- Seals the joint where air leaves a robot's removable dust bin and enters the duct to the fan.
- Datum: the middle of the opening, in the plane of the duct's face.
- Both openings are 52 wide and 12 high, with corners of radius 2.
- The duct's flange reaches 29.3 to each side of the middle, and 3 mm above and below the opening.
- With the bin home, the two faces are parallel and 2.1 mm apart.
- Both faces lean 3 degrees from upright. The bin comes down from above and is lifted out at each emptying, so it rubs on the seal.
- Suction up to 3,000 Pa; fine dust.
- It must stay with the duct when the bin is out.
- 30,000 a year.

The seal must follow two moulded faces under light pressure, since only the bin's own fit squeezes it. Closed-cell foam does that, and air does not pass through its body. Die cutting suits a flat ring, and the adhesive backing keeps it on the duct.

The foam is 3 mm thick and sets to 2.1 mm, a squeeze of 30%. That leaves 0.9 mm to take up warp and play. The ring is 3 mm wide all round, 58 × 18 mm outside, which fills the flange without overhanging it. The opening matches the duct's 52 × 12 mm, so no edge stands in the air stream.

The lean limits the rubbing. The bin first touches the foam 0.9 / sin 3° = 17 mm above its seat, and slides on it only from there.

CAD program (FreeCAD, mm):

```python
"""Outlet gasket.

y runs up the duct's face and z toward the duct. The brief's datum, the middle of the opening in the plane of that face, is at (0, 59, 3).
"""

import FreeCAD as App
import Part
from FreeCAD import Vector

OUTLET_W = 52
OUTLET_Z = (53, 65)
GASKET_T = 3
GASKET_LAND = 3


def prism(x0, x1, y0, y1, r, z0, z1):
    box = Part.makeBox(x1 - x0, y1 - y0, z1 - z0, Vector(x0, y0, z0))
    corners = [e for e in box.Edges if e.BoundBox.ZLength > (z1 - z0) / 2]
    return box.makeFillet(r, corners)


def mouth(width, heights, thickness, by=0):
    return prism(-width / 2 - by, width / 2 + by, heights[0] - by, heights[1] + by, 2 + by, 0, thickness)


thickness = GASKET_T

sheet = mouth(OUTLET_W, OUTLET_Z, thickness, GASKET_LAND).cut(mouth(OUTLET_W, OUTLET_Z, thickness))

result = sheet
Part.show(result)
```
